As a traction couch stretches the patient, its top opens across the full width, above a motor and clutch. Close the frame below that opening against hands and dropped things. Measured from the fixed edge of the opening, the moving edge travels from 6 to 156 mm. Two frame rails, 40 mm wide with centres 460 mm apart, run along the couch; a 40 mm cross tube, level with them, lies 63 to 103 mm from the fixed edge. Other steelwork starts 7 mm behind the fixed edge and 168 mm in front of it. The moving part passes 11 mm above the rails. The room is dry, and 200 are needed a year.

Only 11 mm is free above the rails, so the guard is a flat sheet laid on top of them. It is 168 mm long: it starts 5 mm behind the fixed edge and ends 7 mm past the moving edge at full stretch. Between the rails, no part of the opening is left uncovered from above.

Its width of 508 mm covers both rails. The cross tube props it in the middle, so 1.5 mm is stiff enough for a resting hand.

Four 5.5 mm holes, 128 by 460 mm apart, take tapping screws into the rails. With their heads about 4 mm high, some 5 mm stays free below the moving part.

Galvanised sheet needs no paint, and the laser cuts outline, holes and 5 mm corner radii in one go.

The model, in build123d:

```python
"""Guard. The origin is the middle of its underside; X runs along the couch, and the fixed edge of the opening is at X = 79."""

from build123d import *

PZ = (0, 0, 1)
SIDES = (-1, 1)
ON_BASE = (Align.CENTER, Align.CENTER, Align.MIN)
SHEET_CLEAR = 5.5
RAIL_Y = 230
GUARD_L = 168
GUARD_W = 508
GUARD_PITCH = 128
GUARD_T = 1.5


def holes(d, depth, along, *spots):
    """Holes that start at the spots and go along a direction."""
    with Locations(*[Plane(spot, z_dir=along).location for spot in spots]):
        Cylinder(d / 2, depth, align=ON_BASE, mode=Mode.SUBTRACT)


def grid(dx, dy):
    return [(i * dx / 2, j * dy / 2) for i in SIDES for j in SIDES]


def slab(x0, x1, width, r, z=0):
    with BuildSketch(Plane.XY.offset(z)) as s:
        with Locations(((x0 + x1) / 2, 0)):
            RectangleRounded(x1 - x0, width, r)
    return s.sketch


with BuildPart() as p:
    extrude(slab(-GUARD_L / 2, GUARD_L / 2, GUARD_W, 5), GUARD_T)
    holes(SHEET_CLEAR, GUARD_T, PZ, *grid(GUARD_PITCH, 2 * RAIL_Y))

result = p.part
```
